A survey drone stands on two legs and, at the tail, on an upright carbon post. A fin is wanted round that post to steady the aircraft in yaw and fair the post. Make 100 a year.

Heights are from the ground, y runs aft, in mm.

- The post is 12 mm across, on the centreline at y 880. It takes the aircraft's weight in a landing, and its foot may drag in the grass.
- A shoe covers the post's foot up to height 14. Its top is 64 long and 18 wide, from y 865 to 929.
- The belly above is curved, about 250 high at y 700 and 276 at y 930.
- The tail cone comes off at y 930; nothing may cross that plane.
- Side load from gusts is about 12 N at 30 m/s.
- Grit, wet grass and sun.

The post carries the aircraft's weight in a landing, and this piece has to hold its shape against 12 N of air load. But it is bonded to the post below and to the belly above, and fore and aft it is the stiffer of the two, so a foot that drags in the grass loads it as well. If it took all of a 100 N drag, 270 mm below the belly, the 27 N m would put 3.5 MPa in its walls and in the glue on their edge (two walls of 1 x 152 mm, 7,700 mm³). PA12 bears about 45 MPa and the glue over 10. So a hollow PA12 print with 1 mm walls does for both, and it can be cut to the belly's curve without a tool. It is painted.

The section is a symmetrical aerofoil. Its chord grows from 62 mm at the shoe to 152 mm at the belly, where the longer edge gives more bond length. Thickness grows from 16.6 to 24.6 mm. All the taper is in the leading edge. The trailing edge stands upright at y 928, 2 mm ahead of the tail joint.

The lowest 30 mm are solid round a 12.2 mm bore, and there the post is bonded. At the post the foot is 16.1 mm thick, which leaves under 2 mm on each side of the bore, so it could not be made much slimmer. Above that the post runs free inside the hollow.

The model, in CadQuery:

```python
"""Fin. Z is measured from the waterline, 345 above the ground; Y is the brief's y."""

import math
from functools import cache
import cadquery as cq

GLUE = 0.17  # bond line between the belly and the fin
PLAY = 0.2  # of a tube or tab in a laser-cut or printed hole
WATERLINE = 345  # widest line, parting of all shells, and thrust line
HULL = [  # y, half width, height above and depth below the waterline
    (-580, 0, 0, 0), (-530, 60, 46, 50), (-400, 107, 97, 101), (-230, 132, 137, 128), (0, 138, 158, 138), (230, 133, 159, 135),
    (480, 116, 136, 118), (720, 94, 104, 93), (940, 74, 77, 68), (1130, 58, 55, 51), (1310, 43, 40, 40)]
HULL_FULLNESS = 2.5
HULL_DRAFT = 2
PRINT_WALL = 1
NOSE_Y = HULL[0][0]
TAIL_JOINT = 930
FIN_CHORDS, FIN_THICK, FIN_SHOE, FIN_POST_Y = (152, 62), (24, 16), 14, 880
SKIN = 1
FIN_POST = 12  # diameter


def curve(point, start, end, steps):
    """A spline through point(t), with its true direction at both ends."""
    step, near = (end - start) / steps, (end - start) * 1e-5
    ways = [(point(start + near) - point(start)) * (step / near), (point(end) - point(end - near)) * (step / near)]
    points = [point(start + k * step) for k in range(steps + 1)]
    return cq.Edge.makeSpline(points, tangents=ways, parameters=list(range(steps + 1)), scale=False)


def spread(start, end, step):
    count = max(round(abs(end - start) / step), 1)
    return [start + (end - start) * k / count for k in range(count + 1)]


@cache
def hull_bends():
    """Second derivatives of the natural spline through HULL, which runs on the root of the distance from the nose."""
    u = [math.sqrt(row[0] - NOSE_Y) for row in HULL]
    bends = [[0.0] * 3 for _ in u]
    for _ in range(40):
        for k in range(1, len(u) - 1):
            a, b = u[k] - u[k - 1], u[k + 1] - u[k]
            for i in range(3):
                kink = (HULL[k + 1][i + 1] - HULL[k][i + 1]) / b - (HULL[k][i + 1] - HULL[k - 1][i + 1]) / a
                bends[k][i] = (6 * kink - a * bends[k - 1][i] - b * bends[k + 1][i]) / (2 * (a + b))
    return u, bends


def hull_sizes(y, inset=0):
    """Half width, height and depth at y, inset below the outer surface."""
    if inset:
        return [v - inset * math.hypot(1, (w - v) / 0.1) for v, w in zip(hull_sizes(y), hull_sizes(y + 0.1))]
    knots, bends = hull_bends()
    u = math.sqrt(y - NOSE_Y)
    k = min(sum(u > v for v in knots[1:]), len(knots) - 2)
    h = knots[k + 1] - knots[k]
    b = (u - knots[k]) / h
    a = 1 - b
    return [a * HULL[k][i + 1] + b * HULL[k + 1][i + 1] + ((a**3 - a) * bends[k][i] + (b**3 - b) * bends[k + 1][i]) * h * h / 6 for i in range(3)]


def hull_arc(sizes, side, y):
    """Half a section at y, above (1) or below (-1) the waterline."""
    wide, high = sizes[0], sizes[1 if side > 0 else 2]

    def point(turn):
        c, s = math.cos(turn), abs(math.sin(turn))
        full = (abs(c) ** HULL_FULLNESS + s**HULL_FULLNESS) ** (1 / HULL_FULLNESS)
        return cq.Vector((wide - math.tan(math.radians(HULL_DRAFT)) * high * s / full) * c / full, y, side * high * s / full)

    return curve(point, *((0, math.pi) if side > 0 else (math.pi, 0)), 20)


def hull_body(stations, inset=0):
    return cq.Solid.makeLoft([cq.Wire.assembleEdges([hull_arc(hull_sizes(y, inset), side, y) for side in (1, -1)]) for y in stations])


def foil(chord, thick, u, inset=0):
    """A point (aft, up) of the section: u is 0 at the nose, 1 and -1 at the upper and lower trailing edge."""
    def outer(u):
        s = u * u
        half = 5 * thick * (0.2969 * abs(u) - 0.126 * s - 0.3516 * s**2 + 0.2843 * s**3 - 0.1036 * s**4)
        return cq.Vector(chord * s, math.copysign(half + SKIN * s, u), 0)

    way = (outer(u + 1e-6) - outer(u - 1e-6)).normalized()
    return outer(u) + cq.Vector(way.y, -way.x, 0) * inset


def fin_section(z, inset=0, end=1):
    share = (z + WATERLINE - FIN_SHOE) / (WATERLINE - hull_sizes(TAIL_JOINT - FIN_CHORDS[0])[2] - FIN_SHOE)
    long, thick = (b + (a - b) * share for a, b in (FIN_CHORDS, FIN_THICK))

    def point(u):
        p = foil(long, thick, u, inset)
        return cq.Vector(p.y, TAIL_JOINT - 2 - long + p.x, z)

    return cq.Wire.assembleEdges([curve(point, -end, 0, 14), curve(point, 0, end, 14), cq.Edge.makeLine(point(end), point(-end))])


low, high = FIN_SHOE - WATERLINE, -55
post = cq.Workplane("XY", origin=(0, FIN_POST_Y, low - 1)).circle((FIN_POST + PLAY) / 2).extrude(high - low + 1)
fin = (
    cq.Workplane(obj=cq.Solid.makeLoft([fin_section(z) for z in spread(low, high, 140)]))
    .cut(cq.Solid.makeLoft([fin_section(z, PRINT_WALL, 0.95) for z in spread(low + 30, high + 1, 120)]))
    .cut(post)
    .cut(hull_body(spread(TAIL_JOINT - 200, TAIL_JOINT + 10, 35), -GLUE))
)

result = fin
```
